- Upper half of a telescopic strut that props a tricycle's seat back. The rider changes its length by hand to set the recline.
- Datum: the hinge at its top, an M5 screw through a tab on the seat.
- Lower half: a 12.7 mm steel tube that slides in this part. It has a cross hole for a 5 mm pull-out pin, 9 mm from its upper end.
- That hole must be held anywhere from 27 to 92 mm below the hinge, in steps of 15 mm or less.
- Load: 1,200 N along the strut, both ways.
- It must not rattle loose or bend at the joint.
- Outdoor use, handled often.
- Two a trike, 3,000 a year.

Seven cross holes 12 mm apart, from 24 to 96 mm below the hinge, give the range and the step. At 24 mm the inner tube's end is still 15 mm from the hinge, clear of its screw.

The tube is 15.9 × 1.5 mm S355. Its 12.9 mm bore leaves 0.1 mm all round the 12.7 mm tube, so the joint slides without much shake. It is 150 mm long, 9 mm of it above the hinge. At the longest setting the two tubes still overlap by 54 mm, over four diameters, which keeps the joint straight.

All the holes are 5.2 mm, for pin and screw alike, and are drilled in one jig. The 5 mm pin bears on two 1.5 mm walls: 1,200/15 = 80 MPa. The tube is sawn, drilled, deburred inside and out, and powder-coated, with its sliding surface masked. The bare bore is greased at assembly, since rust would fill the 0.1 mm and seize the joint.

CAD program (FreeCAD, mm):

```python
"""Upper strut, drawn upside down: the hinge is at the origin and +z runs down the strut."""

import FreeCAD as App
import Part
from FreeCAD import Vector

UPPER_STRUT_D, UPPER_STRUT_WALL = 15.9, 1.5
UPPER_L = 150
STRUT_END = 9
STRUT_HOLE = 5.2
STRUT_PITCH = 12
STRUT_HOLES = 7
STRUT_FIRST = 24

hole_heights = (0, *range(STRUT_FIRST, STRUT_FIRST + STRUT_HOLES * STRUT_PITCH, STRUT_PITCH))

base = Vector(0, 0, -STRUT_END)
tube = Part.makeCylinder(UPPER_STRUT_D / 2, UPPER_L, base).cut(
    Part.makeCylinder(UPPER_STRUT_D / 2 - UPPER_STRUT_WALL, UPPER_L, base)
)

cross_holes = [
    Part.makeCylinder(STRUT_HOLE / 2, 20, Vector(0, -10, z), Vector(0, 1, 0))
    for z in hole_heights
]

result = tube.cut(cross_holes)
Part.show(result)
```
